Two arches of a field machine stand 2,320 mm apart, back to back. This member joins them near the top, and a pair of them, 400 mm apart, carries what hangs and stands between the arches. Its ends are welded to the arches' flat 4 mm back plates.

Under the pair hangs a control box of about 15 kg, held to each member by M6 screws from below, 200 mm either side of mid-length. On top lie two aerial plates, each held to each member by two M6 screws 110 mm apart, centred 650 mm either side of mid-length. Cables are tied along the sides.

Assume somebody puts 1 kN on the middle of one member. Tall vines pass beneath, so depth is precious: 100 mm at most. Rain reaches every face. Sixty are needed a year.

A closed section suits a long member that must resist twist as well as bending, and sawn tube needs no tooling. I choose 60 × 80 × 3 hollow section in S355, 80 mm upright, which keeps inside the 100 mm depth.

The ends are welded, but a flat 4 mm plate bends too easily to keep them from turning, so I count them as simply supported. One kilonewton at the middle then gives 1,000 × 2.32/4 = 580 N m. Over about 18,000 mm³ that is 32 MPa, less than a tenth of the steel's 355 MPa yield. The 60 mm width gives the plates and the box's flange a flat seat.

Six holes of 9 mm take M6 rivet nuts: two in the lower wall at ±200 mm, and four in the upper wall at ±595 and ±705 mm. Each passes one wall only. The tube is drilled before welding and coated with the arches; the rivet nuts go in afterwards, so their threads stay clean.

The part in CadQuery (millimetres):

```python
"""Tie."""

import cadquery as cq


def grid(xs, ys):
    return [(x, y) for x in xs for y in ys]


def both(*values):
    return [sign * v for v in values for sign in (-1, 1)]


RIVET_HOLE = {5: 7, 6: 9, 8: 11, 10: 13}
BAY_END = 1160
TIE = (60, 80, 3)
TIE_X = 200
BRIDGE_Y = 650
BRIDGE_SCREWS = grid(both(TIE_X), both(55))
BOX_SCREWS = grid(both(TIE_X), both(200))


def hollow_section(w, h, wall, length):
    """Cold-formed hollow section, EN 10219."""
    outer = cq.Workplane("XZ").rect(w, h).extrude(length / 2, both=True).edges("|Y").fillet(2 * wall)
    inner = (
        cq.Workplane("XZ")
        .rect(w - 2 * wall, h - 2 * wall)
        .extrude(length / 2, both=True)
        .edges("|Y")
        .fillet(wall)
    )
    return outer.cut(inner)


def wall_holes(points, z, d, depth):
    """Holes at those points, from the height z; a negative depth goes down."""
    return cq.Workplane("XY", origin=(0, 0, z)).pushPoints(points).circle(d / 2).extrude(depth)


bottom_holes = [(0, y) for x, y in BOX_SCREWS if x > 0]
top_holes = [(0, y + at) for x, y in BRIDGE_SCREWS if x > 0 for at in both(BRIDGE_Y)]

tie = (
    hollow_section(*TIE, 2 * BAY_END)
    .cut(wall_holes(bottom_holes, -TIE[1] / 2, RIVET_HOLE[6], TIE[2]))
    .cut(wall_holes(top_holes, TIE[1] / 2, RIVET_HOLE[6], -TIE[2]))
)

result = tie
```
